- Use: piston of a small double-acting hydraulic cylinder that drives an exoskeleton's knee, ankle or hip spread.
- Barrel: ground steel, bore 20 mm.
- Rod: steel, M8 end 10 mm long, in front of a shoulder 10.6 mm across. The 2 mm next to the shoulder are a run-out groove, so 8 mm are threaded.
- Seal: bought ring for a groove 15.1 mm in diameter and 2.2 mm wide.
- Travel: 108 mm in a chamber 131 mm long, and 74 mm in one of 98 mm.
- Pressure: 210 bar, relieved at 250 bar, on either side. On the rod side that pulls the thread with 5.0 kN.
- Speed up to 254 mm/s in clean oil; load reverses at each step.
- It must be tightened to 15 Nm from its free end.
- 12 a year.

The piston runs directly in a steel bore, so I make it of phosphor bronze, which slides on steel without seizing and needs no separate guide ring. It is a plain turned part.

The two chambers leave at most 23 mm for its length. I take 22 mm and put the seal's groove in the middle, with a land of 9.9 mm on each side, of which 9.4 mm guides. The outside is 19.94 mm, a radial gap of 0.03 mm, small enough to back the seal at 250 bar. Short 0.5 mm leads at both ends help it into the barrel.

The M8 thread is blind, 12 mm deep for a 10 mm rod end, so the rod seats on its shoulder and no oil passes through the piston. Two holes, 2.5 mm across and 4 mm deep, 13 mm apart in the free face, take a pin spanner for the 15 Nm.

CAD program (OpenSCAD, mm):

```openscad
// Piston.

$fn = 96;
eps = 0.01;

DRILL_POINT = 140;
LEAD_IN = 0.5;
BORE = 20;
PISTON_L = 22;
PISTON_GROOVE_D = 15.1;
PISTON_GROOVE_W = 2.2;  // groove to ISO 7425-1
SPANNER_HOLES = [[-6.5, 0], [6.5, 0]];  // for a pin spanner, which tightens the piston on its rod to 15 N m
SPANNER_D = 2.5;
SPANNER_DEPTH = 4;
ROD_THREAD = 10;

// Revolves a profile of [diameter, z] about z.
module turned(points) {
    rotate_extrude()
        polygon([for (p = points) [p[0] / 2, p[1]]]);
}

// A hole down from z = 0.
module drill(d, depth, point = false) {
    tip = point ? d / 2 / tan(DRILL_POINT / 2) : 0;
    turned([[0, eps], [d, eps], [d, -depth], [0, -depth - tip]]);
}

// Blind tapped hole; the drill runs two pitches further.
module tap(m, depth, pitch) {
    core = round((m - pitch + 0.01) * 10) / 10;
    drill(m, depth);
    drill(core, depth + 2 * pitch, point = true);
}

module piston() {
    d = BORE - 0.06;
    a = (PISTON_GROOVE_W - PISTON_L) / 2;
    b = (-PISTON_GROOVE_W - PISTON_L) / 2;

    difference() {
        turned([
            [0, 0],
            [d - 1, 0],
            [d, -LEAD_IN],
            [d, a],
            [PISTON_GROOVE_D, a],
            [PISTON_GROOVE_D, b],
            [d, b],
            [d, LEAD_IN - PISTON_L],
            [d - 1, -PISTON_L],
            [0, -PISTON_L]
        ]);

        tap(8, ROD_THREAD + 2, pitch = 1.25);

        for (p = SPANNER_HOLES)
            translate([p[0], p[1], -PISTON_L])
                rotate([180, 0, 0])
                    drill(SPANNER_D, SPANNER_DEPTH, point = true);
    }
}

piston();
```
